One slider has to wave both arms of a toy figure and rock its head; this lever shares out the motion. Origin: its pivot, a fixed 2.2 mm post. Depths are forward from the motor's face.

- Input: a 1.8 mm slider pin, 6.9 mm to the figure's right (-X), moving 1.5 mm up and down. It acts through a bent strip spring that passes 3 N at most: a ring of 4.1 mm mean radius, 0.35 mm thick and 1.2 mm wide, at depth 2.15 to 3.35, with two legs that straddle the pin.
- Shoulder axes at (±10.8, 9.7). The arms have slots 2.72 mm wide that point at the pivot, at depth 0.15 to 2.1. Swing: about 16° each way.
- Neck axis at (0, 14.7), with a slot 2.12 mm wide that lies 0.2 to 2.55 mm behind the motor's face, above the motor. Swing: about 29° each way.
- In front: the shell's boss from which the post stands backward, at depth 3.48. It keeps the spring's ring on the lever. The motor's face, behind, keeps the lever on the post.
- 300,000 a year.

The input tips the lever by atan(1.5 / 6.9) = 12.3°, and each output is set by how far its finger reaches. Arm knuckles at 8.55 mm leave 6.0 mm to the shoulder and give 16.4°. The neck's finger reaches 10.75 mm, only 3.95 mm short of the neck, and gives 28.6°.

The fingers are 1.95 mm thick and taper from a 4 mm root. That is ample for the 3 × 6.9 = 21 N mm that the spring can pass. The arm knuckles are 2.6 mm rounds on narrower necks, so that the slots can turn on them. The neck's finger carries a 2 mm pin that points backward into its slot.

A raised hub carries the spring's ring, and a lug on it, 1.92 mm wide, spreads the two legs. As the lug is 0.12 mm wider than the slider's pin, the legs grip the lug and leave the pin free. Moulded acetal gives low friction on the post and in the slots.

The part in CadQuery (millimetres):

```python
"""Shoulder rocker. Two knuckles for the upper arms, a finger with a pin for the neck, and a hub with a lug for the safety spring.

X points to the figure's left, Y up and Z forward. The pivot is at X = Y = 0, and the motor's face at Z = 4.1.
SHOULDER, SHOULDER_ROCKER (the pivot) and MOTOR_AT are measured across and up from the middle between the figure's hips.
MOTOR_AT's third value is its Z, from the seam of the torso at Z = 0.
"""

import math
import cadquery as cq

PLAY = 0.12  # across the pivots and forks of the limbs
LEAD = 0.3  # lead-in of pegs and holes
GAP = 0.15  # between pieces that pass each other
SHOULDER = (10.8, 28)
YOKE_FRONT = 1.4
FOREARM_BACK = YOKE_FRONT + GAP
ARM_FRONT = 6.2
ROCKER_POST = 2.2
SHOULDER_ROCKER, SHOULDER_ROCKER_R, NECK_FINGER_R = (0, 18.3), 8.55, 10.75
LINK_PIN = 2
LINK_END_R = 1.2
KNUCKLE = 2.6
KNUCKLE_NECK = 1.3
SPOKE_ROOT = 4
SAVER_THICK = 0.35
SAVER_WIDTH = 1.2
SAVER_R = 4.1
SAVER_LUG_REACH = 5.7
DRIVE_PIN = 1.8
MOTOR_AT = (0, 19.3, -3.4)
CASE_HALF = 7.5


def sin(degrees):
    return math.sin(math.radians(degrees))


def cos(degrees):
    return math.cos(math.radians(degrees))


def polar(radius, angle, start=(0, 0)):
    return (start[0] + radius * cos(angle), start[1] + radius * sin(angle))


def heading(a, b):
    return math.degrees(math.atan2(b[1] - a[1], b[0] - a[0]))


def both_sides(point):
    return [point, (-point[0], point[1])]


MOTOR_FRONT = MOTOR_AT[2] + CASE_HALF
ROCKER_BACK = MOTOR_FRONT + GAP
SAVER_BACK = ARM_FRONT + 0.05
ROCKER_FRONT = SAVER_BACK + SAVER_WIDTH + 0.05


def peg(d, root, tip, at=(0, 0), lead=LEAD):
    """A post with a lead-in at its tip."""
    return level(root).pushPoints([at]).circle(d / 2).extrude(tip - root).faces(">Z" if tip > root else "<Z").edges().chamfer(lead)


def level(z):
    return cq.Workplane("XY", origin=(0, 0, z))


def spoke(end, width, root=SPOKE_ROOT):
    """An arm from the origin to end, which tapers to that width."""
    way = heading((0, 0), end)
    corners = [polar(root / 2, way - 90), polar(width / 2, way - 90, end), polar(width / 2, way + 90, end), polar(root / 2, way + 90)]
    return level(ROCKER_BACK).polyline(corners).close().extrude(ARM_FRONT - ROCKER_BACK)


finger = (0, NECK_FINGER_R)
knuckles = both_sides(polar(SHOULDER_ROCKER_R, heading(SHOULDER_ROCKER, SHOULDER)))
hub = (
    level(ROCKER_BACK)
    .circle(SAVER_R - SAVER_THICK / 2 - PLAY)
    .extrude(ROCKER_FRONT - ROCKER_BACK)
    .moveTo(-SAVER_LUG_REACH / 2, 0)
    .rect(SAVER_LUG_REACH, DRIVE_PIN + PLAY)
    .extrude(ROCKER_FRONT - ROCKER_BACK)
    .faces(">Z")
    .edges()
    .chamfer(LEAD)
)

part = level(ROCKER_BACK).circle(SAVER_R + SAVER_THICK).extrude(ARM_FRONT - ROCKER_BACK)
for end, width, end_r in [(knuckle, KNUCKLE_NECK, KNUCKLE / 2) for knuckle in knuckles] + [(finger, 2 * LINK_END_R - 0.1, LINK_END_R)]:
    tip = level(ROCKER_BACK).pushPoints([end]).circle(end_r).extrude(ARM_FRONT - ROCKER_BACK)
    part = part.union(spoke(end, width).union(tip))
part = part.union(hub).union(peg(LINK_PIN, ROCKER_BACK, FOREARM_BACK + 0.1, finger))

result = (
    part.faces(">Z")
    .workplane(origin=(0, 0, ROCKER_FRONT))
    .cskHole(ROCKER_POST + PLAY, ROCKER_POST + PLAY + 2 * LEAD, 90)
)
```
